A 6 N roller smooths labels on a conveyor. It hangs between two arms, 25 mm from the axis of the rod wanted here, and swings about that axis by up to 23 degrees. From the rod's front end, the 8 mm thick arms sit at 0 to 8 and 236 to 244 mm. Each has a 10 mm bore and an M4 set screw at mid-thickness, and both must point the same way. Behind them, a post holds two ball bearings, bore 10 and 6 mm wide, at 247 to 253 and 257 to 263 mm, and nothing supports the front end. The roller rests only 0.6 mm above the belt, so its front may sag by 0.3 mm at most. The rod is pushed through both arms from behind before it enters the bearings. Yearly need: 100.

Held only at its rear, the rod is a cantilever, and sag decides the material. The front arm hangs 3 N on it, 246 mm from the nearest bearing. A 10 mm steel rod bends 3 × 246³ / (3 × 210,000 × 483) = 0.15 mm, and its own weight adds 0.03. Aluminium would sag nearly 0.5 mm. Bearing play adds to this and has to be measured.

So it is 42CrMo4 bar, 263 mm long, faced, chamfered and ground to two sizes. The front 245 mm is 9.96 mm across and slides through the arms' bores. The rear is 10.006 mm, a light press fit in the bearings. That order works because the thin end goes in first.

Two flats, 6 mm long and 0.5 mm deep, are milled in one plane under the set screws. They line the arms up with each other, and the screws' burrs stay below the surface, so the rod can be drawn out again. It is blackened against rust.

CAD program (CadQuery, mm):

```python
"""Press rod."""

import cadquery as cq

LEAD_IN = 0.5
RING_TIGHT, SLIP = 0.006, 0.04  # interference of a bearing's rings (k5, N7); play of a sliding shaft
FLAT = 0.5
PRESS_Y = 238
PRESS_L = 226
PRESS_ARM_T = 8
PRESS_ROD = 10
PRESS_POST = (34, 18)
PRESS_POST_Y = PRESS_Y + PRESS_L / 2 + 2 + PRESS_ARM_T + PRESS_POST[1] / 2
PRESS_FRONT = PRESS_Y - PRESS_L / 2 - 1 - PRESS_ARM_T
PRESS_ROD_L = PRESS_POST_Y + PRESS_POST[1] / 2 - PRESS_FRONT

PRESS_JOURNAL = PRESS_ROD_L - PRESS_POST[1]
PRESS_FLATS = [(z + 1, z + PRESS_ARM_T - 1) for z in (0, PRESS_L + 2 + PRESS_ARM_T)]

rod = (
    cq.Workplane("XY")
    .circle((PRESS_ROD - SLIP) / 2)
    .extrude(PRESS_ROD_L)
    .faces("<Z or >Z")
    .edges()
    .chamfer(LEAD_IN)
)
journal = (
    cq.Workplane("XY", origin=(0, 0, PRESS_JOURNAL))
    .circle((PRESS_ROD + RING_TIGHT) / 2)
    .extrude(PRESS_POST[1] - LEAD_IN)
)
rod = rod.union(journal)

for z0, z1 in PRESS_FLATS:
    flat = cq.Workplane("XY", origin=(-PRESS_ROD, 0, z0)).box(
        PRESS_ROD / 2 + FLAT, 2 * PRESS_ROD, z1 - z0, centered=(False, True, False)
    )
    rod = rod.cut(flat)

result = rod
```
